In a two-finger robot gripper, each finger's inner corner hangs on a link that swings from the frame, 80 links a year in all. At the frame the link turns on a fixed 4 mm brass sleeve in a gap 12 mm high; 38.5 mm away it carries the finger on another 4 mm sleeve. The finger's eye, 9 mm across and 5.7 mm thick, lies in the lower half of the link's height, and a tab on the finger, reaching 11 mm back from its pivot and 4 mm to the side of the link's centre line, must come to rest against the link. A fingertip can be pushed sideways with about 5 N, 68 mm from the frame's pivot.

The link fills the frame's gap with 0.2 mm free on each side, so it is 11.6 mm thick, and that height keeps the finger from drooping. At the finger's end I cut away the lower half, back to 5.5 mm from the pivot; the finger's eye turns there with 1 mm to spare, and both pieces stay within one thickness.

The bar is 8 mm wide, so its straight flank lies exactly where the finger's tab stops, and the tab bears on 5.5 mm of full-depth flank. The fingertip's moment is at most 5 × 68 = 340 N mm; even if the halved section took all of it, it would see under 6 MPa.

I print it in PETG on its upper face, with the cut-away side up, so it needs no support. Printed holes come out uneven, so both are drilled to 4.2 mm and run freely on the brass. The eyes are 9 mm across, which leaves 2.4 mm of wall.

The model, in FreeCAD:

```python
"""Inner link."""

import math

import FreeCAD as App
import Part
from FreeCAD import Vector

LINK_TOP, LINK_T, LINK_W, EYE_R, LAP_GAP = 1, 11.6, 8, 4.5, 0.2
LINK_FOOT, LAP_Z = LINK_TOP - LINK_T, LINK_TOP - LINK_T / 2
INNER_L = 38.5
INNER_LAP = 5.5
PIVOT_HOLE = 4.2


def block(x0, x1, y0, y1, z0, z1):
    return Part.makeBox(x1 - x0, y1 - y0, z1 - z0, Vector(x0, y0, z0))


length = INNER_L
laps = (0, INNER_LAP)

# the eyes are wider than the bar and meet its sides at this distance from their centres
half_w = LINK_W / 2
dx = math.sqrt(EYE_R**2 - half_w**2)

p1 = Vector(dx, half_w, LINK_FOOT)
p2 = Vector(dx, -half_w, LINK_FOOT)
p3 = Vector(length - dx, -half_w, LINK_FOOT)
p4 = Vector(length - dx, half_w, LINK_FOOT)
outline = Part.Wire([
    Part.Arc(p1, Vector(-EYE_R, 0, LINK_FOOT), p2).toShape(),
    Part.LineSegment(p2, p3).toShape(),
    Part.Arc(p3, Vector(length + EYE_R, 0, LINK_FOOT), p4).toShape(),
    Part.LineSegment(p4, p1).toShape(),
])
bar = Part.Face(outline).extrude(Vector(0, 0, LINK_T))

for x, lap in zip((0, length), laps):
    bar = bar.cut(Part.makeCylinder(PIVOT_HOLE / 2, LINK_T + 2, Vector(x, 0, LINK_FOOT - 1)))
    if lap:
        bar = bar.cut(block(x - lap, x + lap, -10, 10, LINK_FOOT, LAP_Z + LAP_GAP / 2))

result = bar.removeSplitter()
Part.show(result)
```
